The fixed pole of an oil-filled solenoid attracts the armature and also carries the solenoid's tube on a valve body. Inward from the body's end face lie a seal bore, 20.7 mm across and 2.3 mm deep, and an M20 x 1 thread as far as 8.5 mm; outward, a 14.5 mm spring must end at 4 mm, a coil of 23.2 mm bore slides over with its 4 mm steel yoke at the face, a non-magnetic steel ring, 20 mm inside and 22.6 mm outside, begins at 16 mm, and the 17 mm armature travels 3 mm to stop at 20.3 mm on a brass bush, 7.03 mm across and 3.8 mm long. A 4 mm hexagonal push pin slides through the middle, the tube holds tank oil at up to 80 bar, 100 bar on test, and 4,000 poles are needed a year.

The pole must conduct flux, seal and hold the tube against pressure. It is turned from low-carbon steel C10C, which is soft magnetically and can be laser welded to the ring. Zinc plating covers only the outside.

The nose has an M20 x 1 thread and an 18.4 mm relief for an O-ring. A 15.6 mm pocket inside it takes the spring. This leaves 74.8 mm² at the relief, the weakest section: 100 bar on the 20.7 mm seal bore gives 3,365 N, or 45 MPa.

Spanner flats, 21 mm apart, start 5 mm out. They lie past both the pocket and the yoke, so they neither weaken the nose nor widen the gap to the yoke.

A 4 mm spigot locates the ring. The seam is stepped down to 22.6 mm, so its weld bead lies below the 23 mm surface on which the coil slides. A tapered rim, 3 mm long, surrounds the armature's end as it closes and evens out the pull over the stroke. The bush's seat is 3.5 mm deep, which leaves 0.3 mm proud.

The part in build123d (millimetres):

```python
"""Pole piece."""

from build123d import *

ON_END = (Align.CENTER, Align.CENTER, Align.MIN)
CUT = Mode.SUBTRACT
TUBE_THREAD = (20, 1)
TUBE_SEAL = dict(d=20.7, depth=2.3)
TUBE_D = 23
LAP_D = 20
LAP = 4
NOSE_L, NOSE_RELIEF_D, POCKET_D, POCKET_Z, POLE_Z, RIM_L, RIM_D, RIM_BORE = 7.5, 18.4, 15.6, 4, 20, 3, 18.8, 17.5
SEAM_D = 22.6
SEAM_LAND = 1.5
SEAM_RAMP = 1
FLATS, FLATS_Z = 21, (5, 13)
BUSH_D = 7
BUSH_SEAT = 3.5
PIN_HOLE_D = 4.8


def rod(d, start, end, mode=Mode.ADD):
    """A cylinder along z."""
    with Locations((0, 0, start)):
        Cylinder(d / 2, end - start, align=ON_END, mode=mode)


def turned(profile):
    """A round piece from its half section, as (diameter, z)."""
    with BuildPart() as part:
        with BuildSketch(Plane.XZ):
            Polygon(*[(d / 2, z) for d, z in profile], align=None)
        revolve(axis=Axis.Z)
    return part.part


with BuildPart() as part:
    rod(TUBE_THREAD[0], -NOSE_L, -TUBE_SEAL["depth"])
    chamfer(part.edges().group_by(Axis.Z)[0], 0.6)
    rod(NOSE_RELIEF_D, -TUBE_SEAL["depth"], 0)
    seam = POLE_Z - LAP
    add(turned([(0, 0), (TUBE_D, 0), (TUBE_D, seam - SEAM_LAND - SEAM_RAMP), (SEAM_D, seam - SEAM_LAND), (SEAM_D, seam), (0, seam)]))
    rod(LAP_D - 0.05, POLE_Z - LAP, POLE_Z)
    with Locations((0, 0, POLE_Z)):  # the tapered rim evens out the pull over the stroke
        Cone((LAP_D - 0.05) / 2, RIM_D / 2, RIM_L, align=ON_END)
    rod(RIM_BORE, POLE_Z, POLE_Z + RIM_L, CUT)
    rod(POCKET_D, -NOSE_L, POCKET_Z, CUT)
    rod(PIN_HOLE_D, POCKET_Z, POLE_Z, CUT)
    rod(BUSH_D, POLE_Z - BUSH_SEAT, POLE_Z, CUT)
    with Locations(*[(0, s * (FLATS + TUBE_D) / 2, FLATS_Z[0]) for s in (1, -1)]):  # spanner flats
        Box(TUBE_D, TUBE_D, FLATS_Z[1] - FLATS_Z[0], align=ON_END, mode=CUT)

result = part.part
```
